Bearing for the hinge of a folding quadcopter arm, two to each hinge, 160 a year. Datum: outer face of the arm's cheek.

- Seat: a 5 mm reamed hole through the cheek, which is 4 mm thick. The mouth on the outer face is countersunk by 0.3 mm.
- Pin: 2.98 mm, hardened and ground.
- Bracket: its face lies 0.75 mm outside the datum. Arm and bracket must not rub on each other.
- Inside the cheek a spring sleeve needs the space, so nothing may stand out there.
- Load across the pin: 82 N in flight, and about 500 N for an instant when the arm springs open, estimated.
- Motion: 102° a few times per flight, outdoors, with no grease.

Dry, slow and seldom-used motion suits acetal on a ground steel pin. It is turned from bar, with seat, shoulder and bore in one chucking so that they run true.

The body is 4 mm long, flush with the cheek's inner face. At 5.07 mm outside it presses into the 5 mm seat. The bore is 3.1 mm, so the squeeze can close it a little without gripping the pin.

An 8 mm flange, 0.5 mm thick, is the thrust washer. It keeps the metal faces apart and leaves 0.25 mm of play to the bracket. The cheek behind it and the bracket in front stop the bush from moving out.

Both mouths are countersunk to 3.6 mm to guide the pin. That leaves 4 mm of bearing length: 82 / (3 × 4) = 7 MPa in flight, and about 42 MPa in the opening blow, under acetal's yield of about 65.

The part in build123d (millimetres):

```python
"""Bush."""

from build123d import *

FORK_W = 20
FORK_GAP = 12
PIN_D, BUSH_D, FLANGE_D, FLANGE_T, RUN = 3, 5, 8, 0.5, 0.1
PIN_MOUTH = 3.6
UP = (Align.CENTER, Align.CENTER, Align.MIN)
DOWN = (Align.CENTER, Align.CENTER, Align.MAX)
BUSH_L, BUSH_BORE, BUSH_OUT = (FORK_W - FORK_GAP) / 2, PIN_D + RUN, BUSH_D + 0.07

with BuildPart() as p:
    Cylinder(BUSH_OUT / 2, BUSH_L, align=UP)
    chamfer(p.edges().sort_by(Axis.Z)[-1], 0.3)
    Cylinder(FLANGE_D / 2, FLANGE_T, align=DOWN)
    for mouth in (Pos(0, 0, BUSH_L), Pos(0, 0, -FLANGE_T) * Rot(180, 0, 0)):
        with Locations(mouth):
            CounterSinkHole(BUSH_BORE / 2, PIN_MOUTH / 2, BUSH_L, 90)

result = p.part
```
